Lower of two plates, 40 mm apart, that form the frame of a 25 kg drone; 60 a year. Datum: centre, x left, y aft, mm.

- Arm clamps above, 46 wide, on the diagonals: M4 at radii 110 and 192, 18 either side; a 3 mm dowel at each radius.
- Leg sockets below: M4 at (±84.6 and ±105, ±105 and ±155); dowels at (±94.6, same y).
- 60 mm fans below, 110 out on each axis, M3 on 50 squares, blowing up.
- Motor controllers: M3 at 94/±35.5 and 144/±6.5 along each axis.
- Boards: M3 at (±34, ±34), (−57, −110), (−57, −160), (±17, −194).
- Payload: M4 at (±50, ±50).
- Gimbal: M3 at (±30, −188/−218/−248); cable grommet, 16, at (0, −232).
- Nose posts: M4 at (±32, −201), (±22, −241).
- Belly: M3 at (±146, ±48), (±50, 155); its fittings rise through at (128, ±72), (−128, −72), (±110, ±62).

Each arm pulls 1.8 kN in the plate's plane.

Nearly everything in the craft bolts to this plate, so it is a flat blank full of holes: 2 mm 6061-T6, laser-cut, with the holes for pressed parts drilled. The sheet is ductile enough for pressed nuts and standoffs, so most units can be screwed on from one side.

Strength isn't the limit. If only the 46 mm under a clamp carried the arm's pull, less two 5.4 mm holes and a 3.1 mm one, the stress would be 1,800 / (32.1 × 2) = 28 MPa.

The outline is 310 mm wide over the clamps and narrows to a 76 mm tongue under the nose for the gimbal. Four 57 mm openings pass the fans' air. Four 40 mm windows let the belly's fittings through, up to two to a window. A 68 mm hole in the middle and slots of 26 x 56 and 26 x 44 mm save weight; one of the smaller slots is left out where the fuse board stands. Outline corners have an 8 mm radius.

The part in CadQuery (millimetres):

```python
"""Floor plate."""

import math
import cadquery as cq

ARM_Z = 484
REAR_FOLD_R, FRONT_FOLD_R = 324, 419
ARMS = [("rear left", 45, REAR_FOLD_R, 1, 178, 124), ("rear right", 135, REAR_FOLD_R, -1, 184, 57),
        ("front right", 225, FRONT_FOLD_R, 1, 113, 178), ("front left", 315, FRONT_FOLD_R, -1, 89, 191)]
CLEAR = {2: 2.4, 2.5: 2.9, 3: 3.4, 4: 4.5}  # clearance holes
CLINCH_HOLE = {3: 4.2, 4: 5.4}
DOWEL_HOLE = 3.1
PLATE_T, FRAME_GAP = 2, 40
FLOOR_TOP = ARM_Z - FRAME_GAP / 2
FLOOR_Z = FLOOR_TOP - PLATE_T
FLOOR_OUTLINE = [(38, -257), (38, -166), (117, -166), (155, -128), (155, 128), (117, 166)]
PLATE_R = 8
CORE_WINDOW, BAY_WINDOW_R, SIDE_WINDOW, SIDE_WINDOW_AT = 68, 110, 40, (118, 68)
SPOKE_WINDOW, SPOKE_WINDOW_R, FLANK_WINDOW, FLANK_WINDOW_AT = (26, 56), 58, (26, 44), (59, 126)  # lighten the floor
CLAMP_RS = (110, 192)
CLAMP_BOLT = 18
CAP_SCREW_X = 11
NOSE_POSTS = [(32, -201), (22, -241)]  # tie the deck's nose to the floor's, so that its first mode lies over 130 Hz
BELLY_POSTS = [(146, -48), (146, 48), (50, 155)]
PAYLOAD_PITCH = 100
PAYLOAD_POST_D = 7.1
FAN_PITCH = 50
FAN_BORE = 57
GROMMET_HOLE = 16
SKID_X = 344
SOLE_D = 13
SOLE_DROP = 23.5
SKID_Z = SOLE_DROP + SOLE_D / 2
STRUT_Y = 130
STRUT_LEAN = 30
LEG_L = (FLOOR_Z - SKID_Z) / math.cos(math.radians(STRUT_LEAN))
SOCKET_X = SKID_X - LEG_L * math.sin(math.radians(STRUT_LEAN))
SOCKET_SCREW_Y = 25
SOCKET_SCREWS_X = (-10, STRUT_Y - SOCKET_SCREW_Y - SOCKET_X)  # one screw lies under the arm's axis
ESC_R = 119
ESC_SIDE = 21
ESC_HOLES = (25, 14.5)
PDB_POST = 34
SUPPLY_Y = -194
SUPPLY_SCREW = 17
FUSES_AT = (-57, -135)
FUSES_POST = 25
PORT_D = GROMMET_HOLE
BALL_Y = -232
HANGER_Y = -218
HANGER_PITCH = 60
SIDES = (1, -1)


def sin(degrees):
    return math.sin(math.radians(degrees))


def cos(degrees):
    return math.cos(math.radians(degrees))


def polar(r, bearing, side=0):
    """The point r out along a bearing and side to its left."""
    return (r * cos(bearing) - side * sin(bearing), r * sin(bearing) + side * cos(bearing))


def corners(x, y):
    return [(a * x, b * y) for b in SIDES for a in SIDES]


def both_halves(points):
    """An outline from its left half, nose first."""
    return points + [(-x, y) for x, y in reversed(points) if x]


INNER_BOLTS, OUTER_BOLTS = ([polar(r, arm[1], side * CLAMP_BOLT) for arm in ARMS for side in SIDES] for r in CLAMP_RS)
SPACER_BOLTS = [p for x in SOCKET_SCREWS_X for p in corners(SOCKET_X + x, STRUT_Y + SOCKET_SCREW_Y)]
TIE_POSTS = [(side * x, y) for x, y in NOSE_POSTS for side in SIDES]
SOCKET_SCREWS = [p for x in SOCKET_SCREWS_X for p in corners(SOCKET_X + x, STRUT_Y - SOCKET_SCREW_Y)]
FLOOR_DOWELS = [polar(r, arm[1]) for arm in ARMS for r in CLAMP_RS] + [p for side in SIDES for p in corners(SOCKET_X, STRUT_Y + side * SOCKET_SCREW_Y)]
HANGER_POSTS = [(x, HANGER_Y + y) for x, y in corners(HANGER_PITCH / 2, HANGER_PITCH / 2)]
CATCH_POSTS = [(side * HANGER_PITCH / 2, HANGER_Y) for side in SIDES]
PAYLOAD_POSTS = corners(PAYLOAD_PITCH / 2, PAYLOAD_PITCH / 2)
BAYS = (0, 90, 180, 270)
FAN_SCREWS = [polar(BAY_WINDOW_R + x, bay, y) for bay in BAYS for x, y in corners(FAN_PITCH / 2, FAN_PITCH / 2)]
SHELL_POSTS = [(side * x, y) for x, y in BELLY_POSTS for side in SIDES]
ESC_BAYS = [(arm[1] + side * 45, -side) for arm in ARMS for side in SIDES]  # bay and side, upper motor first
ESC_SCREWS = [polar(ESC_R + end * ESC_HOLES[0], bay, side * (ESC_SIDE - end * ESC_HOLES[1])) for bay, side in ESC_BAYS for end in SIDES]  # the two corners that clear the fan
FLOOR_NUTS = ESC_SCREWS + [(side * SUPPLY_SCREW, SUPPLY_Y) for side in SIDES]
FLOOR_BOARD_SCREWS = corners(PDB_POST, PDB_POST) + [(FUSES_AT[0], FUSES_AT[1] + side * FUSES_POST) for side in SIDES]
FLOOR_CLINCHES = [(INNER_BOLTS + OUTER_BOLTS, CLINCH_HOLE[4]), (FLOOR_NUTS + FLOOR_BOARD_SCREWS + FAN_SCREWS, CLINCH_HOLE[3]), (PAYLOAD_POSTS, PAYLOAD_POST_D), (FLOOR_DOWELS, DOWEL_HOLE)]

spoke_window = cq.Sketch().rect(*SPOKE_WINDOW).vertices().fillet(PLATE_R).reset()
flank_window = cq.Sketch().rect(*FLANK_WINDOW).vertices().fillet(PLATE_R).reset()

plate = (
    cq.Workplane("XY")
    .polyline(both_halves(FLOOR_OUTLINE)).close()
    .extrude(PLATE_T)
    .edges("|Z").fillet(PLATE_R)
    .pushPoints([(0, 0)]).circle(CORE_WINDOW / 2).cutBlind(PLATE_T)
    .polarArray(BAY_WINDOW_R, 0, 360, len(BAYS)).circle(FAN_BORE / 2).cutBlind(PLATE_T)
    .polarArray(SPOKE_WINDOW_R, 0, 360, len(BAYS)).placeSketch(spoke_window).cutBlind(PLATE_T)
    .pushPoints(corners(*FLANK_WINDOW_AT)[:3])  # the fuse board stands in the fourth place
    .placeSketch(flank_window).cutBlind(PLATE_T)
)
for points, d in ((corners(*SIDE_WINDOW_AT), SIDE_WINDOW), ([(0, BALL_Y)], PORT_D), (SPACER_BOLTS + SOCKET_SCREWS + TIE_POSTS, CLEAR[4]), (HANGER_POSTS + CATCH_POSTS + SHELL_POSTS, CLEAR[3]),
                  *FLOOR_CLINCHES):
    plate = plate.pushPoints(points).circle(d / 2).cutBlind(PLATE_T)

result = plate
```
